- 400 a year: the corner posts of a welded cabinet with a robot arm on its deck.
- Datum: the cabinet floor's upper face, to which the post is welded.
- A steel cap is welded on top; its underside is at height 491.4.
- Posts stand 522 apart across and 610 apart lengthwise. Equipment between them needs a clear width of 470.
- Rails of 38.1 square are welded to the inner faces.
- On the outer side an end panel and a side panel meet on the post's centre line. Each is held by M4 screws 9 from that line, at heights 42 and 432, in rivet nuts for a 6 mm hole and a wall of at most 3.
- Loads: the arm tilts the deck with 420 N m and twists it with 400 N m when the base joint's brake slips.

Even if one post on each side takes all the tilting, it carries 420 / 0.522 = 805 N up or down, which is little. Twisting matters more: four posts, each 401 mm from the middle, take about 249 N sideways at the top.

Square steel tube of 38.1 x 2.5 suits this. It is equally stiff both ways, matches the rails, and gives flat faces for welds and panels. Held at both ends, it bends with 249 x 491 / 2 = 61,100 N mm. The force runs slantwise to the tube's faces, so its corners see up to 22 MPa, and its top moves about 0.16 mm. The clear width between posts stays at 484 mm.

Each post is sawn square to 491.4 mm and drilled in a jig. Four 6 mm holes go through the outer wall only, in two pairs 18 mm apart, so one post holds the edges of both panels. The 2.5 mm wall is within the rivet nuts' grip.

The model, in FreeCAD:

```python
"""Cabinet post."""

import FreeCAD as App
import Part
from FreeCAD import Vector

BASE_TOP = 300
CAP_PLATE = 12.7
FLOOR_SHEET = 3.04
RIVET_NUT_HOLE = 6
DECK_TOP = 823
DECK_THICK = 15.88
FLOOR_TOP = BASE_TOP + FLOOR_SHEET
TUBE = 38.1
TUBE_WALL = 2.5
POST_TOP = DECK_TOP - DECK_THICK - CAP_PLATE
PANEL_SCREW_Z = (345, 735)


def pad(wide, long, r, height):
    """Extrudes a rounded rectangle."""
    box = Part.makeBox(wide, long, height, Vector(-wide / 2, -long / 2, 0))
    return box.makeFillet(r, [e for e in box.Edges if e.BoundBox.ZLength > height / 2])


SEAM_SCREW = 9


def make_frame_tube(length, holes):
    outside = pad(TUBE, TUBE, TUBE_WALL + 1, length)
    inside = pad(TUBE - 2 * TUBE_WALL, TUBE - 2 * TUBE_WALL, 1, length)
    return outside.cut(inside).cut(holes)


POST_LENGTH = POST_TOP - FLOOR_TOP
POST_HOLES = [
    Part.makeCylinder(RIVET_NUT_HOLE / 2, TUBE_WALL + 2,
                      Vector(TUBE / 2 - TUBE_WALL - 1, s * SEAM_SCREW, z - FLOOR_TOP), Vector(1, 0, 0))
    for s in (-1, 1) for z in PANEL_SCREW_Z
]

result = make_frame_tube(POST_LENGTH, POST_HOLES)
Part.show(result)
```
